Each toy aircraft stands on three of these, so 300,000 a year are needed. The leg joins a small wheel to a socket under the wing, and both must go on and come off by hand. Measured up from the wheel's axle, the socket's mouth is at 6.8 mm, 7.0 mm wide and 6.4 mm deep, narrowing by 0.5° a side. Windows 2.8 mm wide in its side walls have their lower sills at 12.3 mm, and two ledges stop the leg at 18.8 mm. The wheel is 11.4 mm across with a 2.6 mm wide rim. Its hub is 3.8 mm wide, has a 1.9 mm bore and slopes away at 18° on both faces. A hard landing can push up with 26 N.

Both snaps need a material that springs and survives knocks, so the leg is nylon, injection moulded. It is drawn fore and aft: barbs and axle stubs then point across the draw and need no slide, and only the slots in the tines need a side pin.

The leg is 6.6 × 6 mm, for 0.4 mm of play at the socket's mouth. Two barbs hang from its head and spring out over the sills. Their catches slope at 35° to the leg's axis, so a firm pull frees them. A straight landing load puts 13 N on each axle stub, about 1 mm inside the middle of its tine. That bends the tine with 13 N·mm, or about 20 MPa beside its slot, which nylon bears.

The fork is 4.0 mm wide inside, with stubs of 1.6 mm diameter and 0.6 mm length. The rim passes the 2.8 mm between them, while the hub spreads the tines by 0.5 mm each. Slots make the tines softer for that. The crown clears the wheel by 1.3 mm.

The model, in OpenSCAD:

```openscad
// Leg. About the wheel's axle. Two barbs hang from the head and catch the sills of the socket's windows.

$fn = 96;
eps = 0.01;

GROUND = 35.5; // the wing's underside above the floor
WHEEL_D = 11.4;
AXLE_Z = WHEEL_D / 2 - GROUND;
AXLE_D = 1.6;
AXLE_L = 0.6;
AXLE_CHAMFER = 0.1;
GEAR_SILL = -17.5;
GEAR_STOP = -11;
GEAR_WINDOW_W = 2.8; // at the sill
LEG_W = 6.6;
LEG_DEPTH = 6;
FORK_GAP = 4;
FORK_H = 7;
TINE_W = 3.8;
TINE_SLOT = [1.4, 1.6, 5.6]; // width, from, to
TINE_SLOT_TAPER = 1;
LEG_BARB = 0.65;
LEG_CATCH = 35; // the catch slopes this much from the leg's axis, so that a hand pulls the leg out

sill = GEAR_SILL - AXLE_Z;
head = GEAR_STOP - AXLE_Z;
half = LEG_W / 2;
foot = sill - 0.1;
tip = foot + LEG_BARB / tan(LEG_CATCH);

// A closed outline from its +x half.
function both_sides(points) = concat(
    points,
    [for (i = [len(points) - 1 : -1 : 0]) if (points[i][0] > 0) [-points[i][0], points[i][1]]]
);

// One slot through both tines.
module tine_slots() {
    width = TINE_SLOT[0];
    low = TINE_SLOT[1];
    high = TINE_SLOT[2];
    grow = tan(TINE_SLOT_TAPER);
    hull()
        for (z = [low + width / 2, high - width / 2])
            translate([-half - eps, 0, z])
                rotate([0, 90, 0])
                    cylinder(h = LEG_W + 2 * eps,
                             r1 = width / 2 - eps * grow,
                             r2 = width / 2 + (LEG_W + eps) * grow);
}

module head_block() {
    rotate([90, 0, 0])
        linear_extrude(LEG_DEPTH, center = true)
            polygon(both_sides([
                [0, FORK_H], [half, FORK_H], [half, FORK_H + 2], [half - 0.4, FORK_H + 2.5],
                [1.5, FORK_H + 2.5], [0.8, head - 1.2], [half - 0.1, head - 1.2],
                [half - 0.1, head - 0.5], [half - 0.5, head], [0, head]
            ]));
}

module barb() {
    rotate([90, 0, 0])
        linear_extrude(GEAR_WINDOW_W - 0.4, center = true)
            polygon([
                [half - 1.1, head - 0.6], [half - 0.9, foot], [half, foot],
                [half + LEG_BARB, tip], [half + LEG_BARB, tip + 0.2],
                [half - 0.05, tip + 2.4], [half - 0.2, head - 0.6]
            ]);
}

module tine() {
    translate([FORK_GAP / 2, 0, 0])
        rotate([90, 0, 90])
            linear_extrude(half - FORK_GAP / 2) {
                polygon(both_sides([
                    [0, 0], [TINE_W / 2, 0], [TINE_W / 2 + 0.5, FORK_H],
                    [TINE_W / 2 + 0.5, FORK_H + eps], [0, FORK_H + eps]
                ]));
                circle(TINE_W / 2);
            }
}

module stub_axle() {
    r = AXLE_D / 2;
    translate([FORK_GAP / 2 - AXLE_L, 0, 0])
        rotate([0, 90, 0])
            rotate_extrude()
                polygon([
                    [0, 0], [r - AXLE_CHAMFER, 0], [r, AXLE_CHAMFER],
                    [r, AXLE_L + eps], [0, AXLE_L + eps]
                ]);
}

difference() {
    union() {
        head_block();
        // Fork with two stub axles; the wheel's rim passes freely between them
        for (side = [0, 1])
            mirror([side, 0, 0]) {
                barb();
                tine();
                stub_axle();
            }
    }
    tine_slots();
}
```
